An ion source hangs inside a vacuum chamber. Its round sheet shell, 246 mm outside and 242 mm inside, needs a part that joins its open back end to the mount. Distances run forward from the shell's mouth.
- Mount: four feet reach 9 mm in, with M6 screws from behind on a 228 mm circle, at 45° and every 90°.
- Shell: eight countersunk M2.5 × 8 screws, 12 mm in, at 22.5° and every 45°.
- A flat cover, 215 mm across, lies at 21 to 23 mm. It comes out backwards, and the part closes the gap round its edge.
- Vent holes in the shell start at 23.5 mm and stay open.
- Two water unions on a 78 mm radius need 25 mm round their axes for a spanner.
- Load: 13.3 kg in any attitude, centred about 140 mm ahead of the feet.
- Vacuum, 150 °C bake, no trapped air.
- 120 a year.

The part has to hang 13.3 kg on four screws and still leave the back open, so it is a plain ring. It is turned from a laser-cut 304L blank, which needs no tooling and no coating in vacuum.

The outside is 241.7 mm, 0.15 mm clear of the shell all round. The 216 mm bore lets the cover out with 0.5 mm to spare and leaves 108 − 78 = 30 mm beside each union.

The ring runs from 9 to 22 mm. Its back face meets the feet; its front face overlaps the cover's edge by 1 mm and stops 1.5 mm short of the vents. That gives the M6 screws 13 mm of thread. With the source on its side, the upper two share 130 N × 140 mm / 161 mm = 113 N, a light load.

The M6 threads go right through, and the M2.5 core holes run on into the bore, so no air is trapped.

The part in CadQuery (millimetres):

```python
"""Base ring. z = 0 is its back face, 9 mm forward of the shell's mouth; +z runs forward."""

import math

import cadquery as cq


def spaced(count, first):
    return [first + 360 * i / count for i in range(count)]


CORE = {2.5: 2.05, 3: 2.5, 4: 3.3, 5: 4.2, 6: 5}
BODY_R = 123
WALL = 2
INNER_R = BODY_R - WALL
FIT_R = INNER_R - 0.15
RIM_ANGLES = spaced(8, 22.5)
BASE_SCREW_Z = 12
SHROUD_SCREW = 2.5
SHROUD_TAP = 7.5
BASE_R = 108
BASE_T = 13
BASE_Z = 9
MOUNT_SCREW, MOUNT_R, MOUNT_ANGLES = 6, 114, spaced(4, 45)


def polar(r, angle, z=0):
    a = math.radians(angle)
    return (r * math.cos(a), r * math.sin(a), z)


def radial(r, angle, z):
    """A workplane whose normal points away from the axis."""
    return cq.Workplane(
        cq.Plane(origin=polar(r, angle, z), xDir=(0, 0, 1), normal=polar(1, angle))
    )


result = (
    cq.Workplane("XY")
    .circle(FIT_R)
    .circle(BASE_R)
    .pushPoints([polar(MOUNT_R, a) for a in MOUNT_ANGLES])
    .circle(MOUNT_SCREW / 2)
    .extrude(BASE_T)
)

for angle in RIM_ANGLES:
    result = (
        result.copyWorkplane(radial(FIT_R, angle, BASE_SCREW_Z - BASE_Z))
        .pushPoints([(0, 0)])
        .cboreHole(CORE[SHROUD_SCREW], SHROUD_SCREW, SHROUD_TAP, INNER_R - BASE_R + 1)
    )
```
